A heat press starts its timer when a closing arm trips a small switch, and this part holds the switch to the side of an upright. Take the middle of the switch as datum. Its two M3 screws lie at (11.1, 5.15) and (-11.1, -5.15) mm, measured rearward and up, and its body is 10.3 mm thick. The upright has two M4 threads at (25, 4) and (39, 4). When the press is shut, the 20 mm round bar that trips the switch rests with its centre at (-13.4, 24.9), and it passes over this part too. The trip point must be adjustable by 2 mm up and down. The load is only the switch's spring. 1,000 a year.

The part joins two hole patterns and gives one adjustment. A flat plate does this, laser cut from 4 mm S235 and powder coated.

The upright's screws pass through two vertical slots, 4.5 mm wide with 4 mm between end centres. That gives the 2 mm each way. Side by side, the slots do not guide the plate level: while both screws are loose it can tilt by about 15 degrees, and each degree moves the trip point by about 0.8 mm. So the plate must be set with both screws at the same height in their slots, and held there until they are tight.

The switch screws go into M3 threads in the plate itself. At 4 mm the plate takes the 3.7 mm that a 14 mm screw has left after the switch body, about seven turns, so no nuts are needed behind, where the upright is in the way.

The upper front corner is cut off at a slant. Left square, it would stand less than 2 mm below the bar, and the upward adjustment would use that up. The slant leaves over 9 mm. Other corners are rounded to 3 mm.

CAD program (CadQuery, mm):

```python
"""Switch plate. Carries the timer switch; its slots set the point at which the round bar trips it."""

import cadquery as cq

SWITCH_HOLES = ((11.1, 5.15), (-11.1, -5.15))
SWITCH_PLATE_T, SWITCH_SLOTS, SWITCH_SET = 4, ((25, 4), (39, 4)), 2

result = (
    cq.Workplane("XY")
    .polyline([(-16, -11), (46, -11), (46, 13), (5, 13), (-16, 1)])
    .close()
    .extrude(SWITCH_PLATE_T)
    .edges("|Z")
    .fillet(3)
    .faces(">Z")
    .workplane(origin=(0, 0, 0))
    .pushPoints(SWITCH_SLOTS)
    .slot2D(2 * SWITCH_SET + 4.5, 4.5, 90)
    .cutThruAll()
    .faces(">Z")
    .workplane(origin=(0, 0, 0))
    .pushPoints(SWITCH_HOLES)
    .hole(3)  # M3
)
```
